A cable stripper slits covers with a free-rolling disc blade. This part carries the blade and turns with it on a fixed 6 mm axle.

Datum is the blade's middle plane, centred in a carrier throat 30 mm wide.

- Blade: 32 mm across, 2 mm thick, bore 17 mm, flat out to 24.5 mm diameter. It must run true and central.
- Two flanged bronze bushes, one pressed in from each end: 10 mm outside, 8 mm long under a 14 × 2 mm flange. They stay in when the blade is changed.
- Clamping nut: M16 × 1, from 1 to 6.5 mm on one side, 20 mm across flats. It goes on over a bush.

Covers 4 mm thick must pass beneath, so stay within 24 mm diameter. The roller below leaves a radius of 12.2 mm at 6.5 mm from the datum, falling to 7.8 mm at 12.9 mm.

A lump presses the blade with 555 N. Blades are changed with ordinary spanners. Dusty workshop; 3,000 a year.

Everything here must run true about one axis, so the hub is turned, from 20 mm hexagon bar in 11SMnPb30, and blackened. The bar's own flats remain on the flange for a spanner, with no milling.

The flange is 22 mm across its rounded corners. That leaves 5 mm of blade free for a 4 mm cover. Its face lies 1 mm from the datum, which centres the 2 mm blade. The seat is 16.97 mm, 0.015 mm a side under the bore, and only 1.5 mm long, so the nut clamps the blade before it meets the seat. A relief 1.5 mm wide lets the thread run out.

Both ends are 14 mm necks. They pass the roller's rim, and nut and blade slip over one of them and its bush flange. With a 10 mm bore the wall is 2 mm; under 555 N it bends with about 278 N × 9.4 mm / 199 mm³ = 13 MPa at the relief.

The length of 25.86 mm, plus two flanges, leaves 0.07 mm a side in the throat.

The part in build123d (millimetres):

```python
"""Blade hub. The blade's middle plane is z = 0; with its two bushes it spans the carrier's throat."""

from build123d import *

THROAT_W = 30
BLADE_T = 2
BLADE_BORE = 17
BUSH_D = 10
BUSH_FLANGE_T = 2
HUB_PLAY = 0.07
HUB_D, HUB_W, HUB_AF, HUB_CHAMFER = 22, 13, 20, 1  # flange and nut
HUB_THREAD = 16
HUB_NECK_D = 14
HUB_RELIEF_X = 0.5
HUB_RELIEF_L = 1.5
HUB_SEAT_D, HUB_END = BLADE_BORE - 0.03, THROAT_W / 2 - BUSH_FLANGE_T - HUB_PLAY


def turned(*profile):
    """A solid of revolution about Z, from (radius, height) corners."""
    with BuildPart() as part:
        with BuildSketch(Plane.XZ):
            Polygon(*profile, align=None)
        revolve(axis=Axis.Z)
    return part.part


r, seat, m, neck, w, c = HUB_D / 2, HUB_SEAT_D / 2, HUB_THREAD / 2, HUB_NECK_D / 2, HUB_W / 2, HUB_CHAMFER
flange = [(neck, -w), (r - c, -w), (r, c - w), (r, -BLADE_T / 2), (seat, -BLADE_T / 2), (seat, HUB_RELIEF_X)]
threaded = [(neck, HUB_RELIEF_X), (neck, HUB_RELIEF_X + HUB_RELIEF_L), (m, HUB_RELIEF_X + HUB_RELIEF_L), (m, w), (neck, w + m - neck)]
with BuildPart() as part:
    add(turned((BUSH_D / 2, -HUB_END), (neck, -HUB_END), *flange, *threaded, (neck, HUB_END), (BUSH_D / 2, HUB_END)))
    with BuildSketch():
        RegularPolygon(HUB_AF / 2, 6, major_radius=False)
    extrude(amount=HUB_END, both=True, mode=Mode.INTERSECT)

result = part.part
```
